Protect a printed resin slot from the roller that runs in it. The slot is 2.43 mm wide, 1.4 mm high and 6.6 mm long, open below and at both ends, with 0.4 mm radii under its roof; its side walls are only 0.89 mm thick.

Measured from the slot's mouth, the bronze roller fills heights −0.2 to 1.0 mm. It is 2.00 mm in diameter on an upright axis, and its centre runs ±2.5 mm along the slot from the middle. It pushes each side in turn with up to 18 N, 40 times a second, in light oil. It needs 0.03 mm of play: more would hammer, less would bind. The side walls mustn't be left to take the push alone. The liner is glued in. Quantity: 20 a year.

Two loose plates would stop the wear but still lever the thin resin walls apart. So the liner is one channel, whose web lies under the slot's roof and ties both flanks.

It is 0.15 mm carbon steel strip, laser-cut soft, bent, and then hardened and tempered. Thin strip moves in hardening, so it is clamped on a mandrel that sizes the gap to 2.03 mm, the roller plus its play.

Outside, the channel measures 2.33 mm, which leaves 0.05 mm for glue at each side. The inner bends have a 0.25 mm radius, so the flanks are straight up to a height of 1.0 mm, where the roller ends. The web clears the roller's top by 0.25 mm.

At 6.4 mm long, it ends 0.1 mm inside the slot at each end and reaches 0.7 mm past the roller's last line of contact.

The part in build123d (millimetres):

```python
"""Wear strip. Bent to a channel, whose web ties the two flanks and takes the roller's push. Bonded in the yoke's slot round a gauge pin, which sets the roller's play."""

from build123d import *

RUN = 0.03
ROLLER_D = 2
STRIP_T = 0.15
STRIP_L = 6.4
STRIP_H = 1.4
STRIP_R = 0.25
YOKE_SLOT = ROLLER_D + RUN  # between the wear strip's flanks


def slot_section(width, height, radius):
    """Open below, with round corners under its roof. Origin in the middle of the mouth."""
    with BuildSketch() as outline:
        Rectangle(width, height, align=(Align.CENTER, Align.MIN))
        fillet(outline.vertices().group_by(Axis.Y)[-1], radius)
    return outline.sketch


with BuildPart() as strip:
    with BuildSketch(Plane.XZ):
        add(slot_section(YOKE_SLOT + 2 * STRIP_T, STRIP_H, STRIP_R + STRIP_T))
        add(slot_section(YOKE_SLOT, STRIP_H - STRIP_T, STRIP_R), mode=Mode.SUBTRACT)
    extrude(amount=STRIP_L / 2, both=True)

result = strip.part
```
